Each arm of a folding spray drone is a tube with a 32 mm bore, and its wires run through it from the body to the rotor. We need a part that closes the bore against spray and holds the wires fast, so that folding the arm several times a day doesn't tug at their plug in the body. Measured from the tube's axis, two power wires of 4 mm pass at 5.45 mm to either side and 3 mm below, and one signal wire of 2.2 mm passes 6 mm above; yearly need is 2,000.

Sealing and gripping both come from squeezed rubber, so one solid EPDM plug does both jobs. It is 34.2 mm across in a 32 mm bore. That squeeze of 1.1 mm all round holds it in the tube and also presses the rubber inward on the wires.

The three wire holes are 0.2 mm smaller than their wires: 3.8 mm twice and 2.0 mm once. They have no slits, which would be leak paths, so the wires are threaded through before their plug goes on.

The plug is 8 mm long. The middle 5 mm is the gripping band, and 1.5 mm at each end tapers to 31.6 mm, just under the bore, so it starts into the tube by hand. Both ends are alike, and the mould parts at mid-length.

The model, in CadQuery:

```python
"""Arm seal. Shuts the arm's tube and grips its wires, so that folding doesn't pull on their plug.

The tube runs along z and y points up; a wire's y and z in ARM_WIRES, across and up, are drawn here as x and y.
"""

import cadquery as cq

THIN_D = 2.2
XT90_PIN_Y = 5.45
TUBE_D, TUBE_WALL = 35, 1.5
TUBE_R = TUBE_D / 2
WIRE_D = 4
ARM_WIRES = [(WIRE_D, -XT90_PIN_Y, -3), (WIRE_D, XT90_PIN_Y, -3), (THIN_D, 0, 6)]
WIRE_BUSH_L = 8
ARM_SEAL_GRIP = 1.1


def tube_plug(bore, grip):
    """Rubber that grips in a tube's bore; bore is the inside of half its section."""
    r, half = TUBE_R - TUBE_WALL, WIRE_BUSH_L / 2
    return (
        cq.Workplane("XZ")
        .polyline([*bore, (r - 0.2, half), (r + grip, half - 1.5), (r + grip, 0)])
        .close()
        .revolve(360, (0, 0, 0), (0, 1, 0))
        .mirror("XY", union=True)
    )


result = tube_plug([(0, 0), (0, WIRE_BUSH_L / 2)], ARM_SEAL_GRIP)
for d, y, z in ARM_WIRES:
    result = result.cut(
        cq.Workplane("XY").center(y, z).circle((d - 0.2) / 2).extrude(WIRE_BUSH_L, both=True)
    )
```
